A drone's atomizer has two discs that turn opposite ways at 15,000 rpm; this is the upper one. It must lead up to 10 L/min of spray mix down onto the lower disc, then break up what that disc throws out. It sits on a 12 mm shaft with a driving flat 4.8 mm from the axis, between a shoulder and a circlip 6 mm below. Measured from that shoulder, liquid falls from a spout of 6 mm bore that ends 1.5 mm above, 12.5 mm off the axis. The lower disc's floor lies 11.5 mm below and is 57 mm across; its vanes stand between 22 and 28 mm radius and reach up to 7 mm below the shoulder. Pesticides and fertiliser wet it all day. 6,000 are made a year.

Liquid landing in a spinning ring climbs toward the larger radius, so I use that as the pump. A cone round the hub widens from 33 mm at the top to 39 mm at its lip, 10 mm lower, and drives the liquid down. The lip ends 1.5 mm above the lower disc's floor and 1.5 mm inside its vanes. Three thin spokes join cone and hub and leave the ring under the spout open.

Outside, a flange 66 mm across carries thirty teeth that hang 6 mm down. Their inner faces stand at 30 mm radius, 1.5 mm clear of the lower disc's edge, so everything thrown out must pass between them.

The shape suits injection moulding, and glass-filled nylon is strong enough. A tooth weighs 0.08 g and pulls outward with 6.5 N, which bends its root with about 4 MPa. The bore is 11.94 mm with a flat, a light press on the shaft.

CAD program (CadQuery, mm):

```python
"""Toothed disc. Upper disc: its cone widens downward, so that it spins the liquid down to a lip inside the lower disc's vanes; its teeth break up what these throw out. The shaft's shoulder is at z = -263."""

from math import radians, tan
import cadquery as cq

DISC_R = 33
DISC_TOP = -266
DISC_LOW = -277
PLASTIC_GRIP = 0.06  # interference of a moulded seat


def slope(angle):
    return tan(radians(angle))


def turned(profile):
    """Revolves (radius, height) about the Z axis."""
    return cq.Workplane("XZ").polyline(profile).close().revolve(360, (0, 0, 0), (0, 1, 0))


def drafted(u0, u1, width, z, height, draft):
    """A rectangle raised (or sunk) from the level z, its sides leaning in by the draft."""
    shift = abs(height) * slope(draft)
    return (
        cq.Workplane("XY", origin=((u0 + u1) / 2, 0, z))
        .rect(u1 - u0, width)
        .workplane(offset=height)
        .rect(u1 - u0 - 2 * shift, width - 2 * shift)
        .loft(ruled=True)
    )


def flatted(d, z, height):
    """A shaft end, or its seat, with one driving flat."""
    return (
        cq.Workplane("XY", origin=(0, 0, z))
        .moveTo(0.4 * d, -0.3 * d)
        .lineTo(0.4 * d, 0.3 * d)
        .threePointArc((-d / 2, 0), (0.4 * d, -0.3 * d))
        .close()
        .extrude(height)
    )


under, top, lip = DISC_TOP - 3, DISC_TOP + 3, DISC_LOW + 4

disc = turned([(16.5, top), (19.5, lip), (20.5, lip), (21, under), (DISC_R, under), (DISC_R - 0.2, DISC_TOP - 1), (21, DISC_TOP + 0.5), (19, top)])
hub = turned([(0, under), (9, under), (9 + (top - under) * slope(1), top), (0, top)])

rib = drafted(7, 18.6, 1.8, top, -5.5, 1)
for a in range(0, 360, 120):
    hub = hub.union(rib.rotate((0, 0, 0), (0, 0, 1), a))
disc = disc.union(hub)

tooth = drafted(DISC_R - 3, DISC_R - 0.3, 4.2, under, DISC_LOW + 2 - under, 1.5)
for a in range(0, 360, 12):
    disc = disc.union(tooth.rotate((0, 0, 0), (0, 0, 1), a))

disc = disc.cut(flatted(12 - PLASTIC_GRIP, under, top - under))

result = disc
```
